- Front of a robot rabbit's head: it shows the face and carries an ultrasonic ranger behind it, whose two cans are the eyes.
- Datum: middle of the lower edge, which stands on a circuit board; x across, y up.
- Ranger board, flat against the back: 45.5 x 20.4 mm, centred at y 18.7, M1.6 screws at (±20.75, 10.2) and (±20.75, 27.2).
- Standing forward from that board: 16 mm cans at (±13.1, 18.7); a crystal 11 x 4.4 mm and 3.8 high at (0, 25.9); four soldered pin ends at 2.54 mm pitch about (0, 10.4).
- Ears and a stay behind: M2 screws at (±6.5, 36.5).
- Circuit board: two slots 5.6 x 3.4 mm at x ±9, 1.6 mm deep.
- A hand may press down with 20 N.
- 3,000 a year, at a low price.

A flat outline full of openings suits the laser, and 3,000 a year at a low price does not call for a mould. The plate is 3 mm black acrylic.

At 47.5 mm wide it covers the ranger with 1 mm to spare on each side. At 39.5 mm high it leaves 1.8 mm of material above the ear screws' holes. The corners have a 10 mm radius.

The eyes are 16.6 mm holes, 0.3 mm clear all round the cans. The crystal stands higher than the plate is thick, so it gets a slot of 11.6 x 5 mm right through. A 12.2 x 3.6 mm window clears the solder. The thinnest bridge left between openings is about 1.4 mm, so the ranger's screws must be tightened gently.

Two tabs, 5 mm wide and 1.5 mm long, stand in the board's slots and keep the lower edge in place. They end just short of the board's underside, and the rest of the edge carries the 20 N.

The model, in CadQuery:

```python
"""Face plate."""

import cadquery as cq

M2_HOLE = 2.2
FACE = (47.5, 39.5)
FACE_CORNER = 10
ACRYLIC_T = 3
TAB = (5, 1.5)  # two tabs stand in the circuit board and hold the face's lower edge; the stay holds its top
TAB_APART = 18
EYE_APART = 26.2
EYE_UP = 18.7
EYE_HOLE = 16.6
CRYSTAL_UP = 7.2  # above the eyes
CRYSTAL_SLOT = (11.6, 5)
HEADER_DOWN = 8.3  # below the eyes
HEADER_WINDOW = (12.2, 3.6)
RANGER_HOLES = (41.5, 17)
EAR_SCREWS = (13, 36.5)  # apart, height

tabs = (
    cq.Workplane("XY", origin=(0, -TAB[1] / 2, 0))
    .rarray(TAB_APART, 1, 2, 1)
    .rect(*TAB)
    .extrude(ACRYLIC_T)
)
header_window = cq.Sketch().rect(*HEADER_WINDOW).vertices().fillet(0.4)

plate = (
    cq.Workplane("XY")
    .box(*FACE, ACRYLIC_T, centered=(True, False, False))
    .edges("|Z")
    .fillet(FACE_CORNER)
    .union(tabs)
)
plate = (
    plate.faces(">Z")
    .workplane(origin=(0, EYE_UP, 0))
    .rarray(EYE_APART, 1, 2, 1)
    .hole(EYE_HOLE)
    .faces(">Z")
    .workplane(origin=(0, EYE_UP, 0))
    .rarray(*RANGER_HOLES, 2, 2)
    .hole(M2_HOLE)
    .faces(">Z")
    .workplane(origin=(0, EYE_UP + CRYSTAL_UP, 0))
    .slot2D(*CRYSTAL_SLOT)
    .cutThruAll()
    .faces(">Z")
    .workplane(origin=(0, EYE_UP - HEADER_DOWN, 0))
    .placeSketch(header_window)
    .cutThruAll()
    .faces(">Z")
    .workplane(origin=(0, EAR_SCREWS[1], 0))
    .rarray(EAR_SCREWS[0], 1, 2, 1)
    .hole(M2_HOLE + 0.2)
)

result = plate
```
